A sliding press table needs a member under each side edge that carries the front bar and closes the gap beside the bed, so that scraps and fingers stay out. That makes 400 a year.

Take the table's front edge and underside as datum, with x from its middle. The table ends at x = 245. The bed's side is at x = 210 and runs from the front edge to 435 mm back. The deck lies 17 mm below the table's underside and must not be touched.

M6 screws come down through the table at x = 229, at 117.5, 217.5 and 317.5 mm from the front, and reach 9.5 mm below it. The front bar lies against the front end and is held by one M10 screw per side at x = 229, 7.9 mm below the underside, entering 13.5 mm. The operator pulls the bar with up to 30 N and sometimes pushes the table home hard.

This is a plain bar with four threads, so I buy the section and only saw, drill and tap it. Bright flat mild steel, 31.75 x 15.875 mm, fits without milling: it leaves 1.1 mm above the deck and 3.1 mm beside the bed.

It is 435 mm long, as long as the bed's side, and so covers the gap right to the back when the table is home.

Three M6 threads go through the bar on its centre line. The M10 thread enters the front end at mid-height, 22 mm deep, which leaves 2.9 mm of steel above and below it. The 30 N pull is nothing for these screws; their size is for the knocks when the table is pushed home.

The bar is symmetrical across its width, so the same piece fits left and right.

The model, in FreeCAD:

```python
"""Runner.

The origin is the middle of its top face, which lies against the table's underside,
229 mm to the side of the table's middle and 217.5 mm behind its front edge; -Y is the front.
"""

import FreeCAD as App
import Part
from FreeCAD import Vector

BAR_5_8 = 15.875

RUNNER_W = 31.75
RUNNER_H = BAR_5_8
RUNNER_L = 435
RUNNER_PITCH = 100

# carries the front bar, and shuts the gap under the table's side
runner = Part.makeBox(
    RUNNER_W, RUNNER_L, RUNNER_H, Vector(-RUNNER_W / 2, -RUNNER_L / 2, -RUNNER_H)
)
holes = [
    Part.makeCylinder(6 / 2, RUNNER_H + 2, Vector(0, y, -RUNNER_H - 1))
    for y in (-RUNNER_PITCH, 0, RUNNER_PITCH)
]
holes.append(
    Part.makeCylinder(10 / 2, 22, Vector(0, -RUNNER_L / 2, -RUNNER_H / 2), Vector(0, 1, 0))
)
runner = runner.cut(holes)

result = runner
Part.show(result)
```
